Each of the robot's two trolleys swivels on a pin, and the robot hangs from it. If it fails, half a tonne falls, so it must not be able to work loose. 120 a year, in damp barn air.

Heights are from the underside of the trolley's base, on the swivel axis. The base holds two tapered roller bearings with 25 mm bores and a spacer between their cones, and a 0.3 mm sealing disc lies on each cone's outer face; this stack runs from -3.8 to 33.8. Below it stands a steel stem, part of the robot, bored 25 from -3.8 to -67.8 and then 20.2 down to its end face at -169. Stem, cones and spacer must be clamped solid; the spacer sets the bearings' play. There is free room up to height 75, within 38 of the axis, and the pin goes in from above.

Load: 5 kN downward, and up to 360 N m of bending at the bearings from the drive wheel.

Bending governs. At 25 mm diameter, 360 N m gives 236 MPa, and the 5 kN adds only 10. The nut's clamping comes on top, so I turn the pin from tempered 42CrMo4, which yields at about 750 MPa, and zinc-plate and bake it.

A 40 mm head, 10 mm thick, bears on the upper cone through its disc, so the trolley holds the pin by solid metal; only the stem's end relies on the thread. The seat under the head is ground to 25.01 mm, a light press in the upper cone. It is ground after plating, since 8 µm of zinc would add 0.016 mm and spoil the fit. If the seat ran into a sharp corner under the head, no wheel could grind it to the end, and a crack could start there. So it ends in a relief groove, 2 mm wide and 0.5 mm deep with 0.5 mm corner radii; even the full 360 N m would give only 265 MPa in it. The upper cone, 15 mm long, keeps 13.3 mm of seat. Below the seat the pin is 24.96 mm, so it slides through the lower cone and into the stem.

From -66 down it is 20 mm, with 36 mm of M20 thread at the end for a castle nut under the stem. A 14 mm hexagon socket in the head holds the pin while the nut is fully tightened. On the rail, the pipe is only 57 mm above the head and the trolley's welded frame stands all round it, so no key can be turned there. This is therefore done before the trolley goes on the rail, with a long hexagon bit from above. Two 4 mm cross holes at right angles let the split pin go in at every 30° of the nut, so nobody has to slacken it to find a slot.

The model, in FreeCAD:

```python
"""King pin. Two cross holes let the castle nut be pinned at every 30 degrees."""

import math

import FreeCAD as App
import Part
from FreeCAD import Vector

TOP = 830
RAIL_Z = 1060
BASE_FOOT = -145
BASE_T = 30
TAPER_BORE = 25
CONE_OUT = 3.5
SHIELD_T = 0.3
SWIVEL_OUT = CONE_OUT + SHIELD_T
BEAM_H = 80
STEM_HIGH = RAIL_Z + BASE_FOOT - SWIVEL_OUT - TOP
SHAFT_OVER = 0.01
KING_SEAT = (TAPER_BORE + SHAFT_OVER) / 2
KING_SLIP, KING_HEAD = (TAPER_BORE - 0.04) / 2, BASE_T + SWIVEL_OUT  # the castle nut draws stem, cones and spacer solid against the head
RELIEF_W, RELIEF_DEEP, RELIEF_R = 2, 0.5, 0.5  # the grinding wheel runs out in this groove under the head
KING_RELIEF = KING_SEAT - RELIEF_DEEP
KING_KEY = (14, 8)
SPLIT_PIN_D = 4
SPLIT_PIN_Z = 18.5
KING_CROSS_Z = -SWIVEL_OUT - STEM_HIGH - BEAM_H - 4 - SPLIT_PIN_Z
KING_PIN = [(0, -198), (8, -198), (10, -196), (10, -66), (KING_SLIP, -63), (KING_SLIP, 17), (KING_SEAT, 17), (KING_SEAT, KING_HEAD - RELIEF_W), (KING_RELIEF, KING_HEAD - RELIEF_W + RELIEF_DEEP), (KING_RELIEF, KING_HEAD), (20, KING_HEAD), (20, KING_HEAD + 9), (19, KING_HEAD + 10), (0, KING_HEAD + 10)]
RIGHT = Vector(1, 0, 0)
BACK = Vector(0, 1, 0)
DOWN = Vector(0, 0, -1)


def holes(shape, d, at, ways, reach=10):
    for way in ways:
        shape = shape.cut(Part.makeCylinder(d / 2, 2 * reach, at - way * reach, way))
    return shape


def outline(points):
    corners = [Vector(x, 0, z) for x, z in points]
    return Part.Face(Part.makePolygon(corners + corners[:1]))


def keyed(profile, key):
    """A turned piece with a hexagon socket in its upper end, drilled a little deeper for the broach's chips."""
    flats, deep = key
    top = Vector(0, 0, profile[-1][1])
    piece = outline(profile).revolve(Vector(0, 0, 0), Vector(0, 0, 1), 360)
    piece = piece.cut(hexagon(flats, deep).translated(top + DOWN * deep))
    return piece.cut(Part.makeCylinder(flats / 2 - 0.1, deep + 2, top, DOWN))


def hexagon(flats, high):
    radius = flats / 2 / math.cos(math.pi / 6)
    corners = [Vector(radius * math.cos(i * math.pi / 3), radius * math.sin(i * math.pi / 3), 0) for i in range(6)]
    return Part.Face(Part.makePolygon(corners + corners[:1])).extrude(Vector(0, 0, high))


pin = keyed(KING_PIN, KING_KEY)
pin = pin.makeFillet(RELIEF_R, [edge for edge in pin.Edges if isinstance(edge.Curve, Part.Circle) and abs(edge.Curve.Radius - KING_RELIEF) < 1e-6])
pin = holes(pin, SPLIT_PIN_D, Vector(0, 0, KING_CROSS_Z), (RIGHT, BACK), 15)

result = pin
Part.show(result)
```
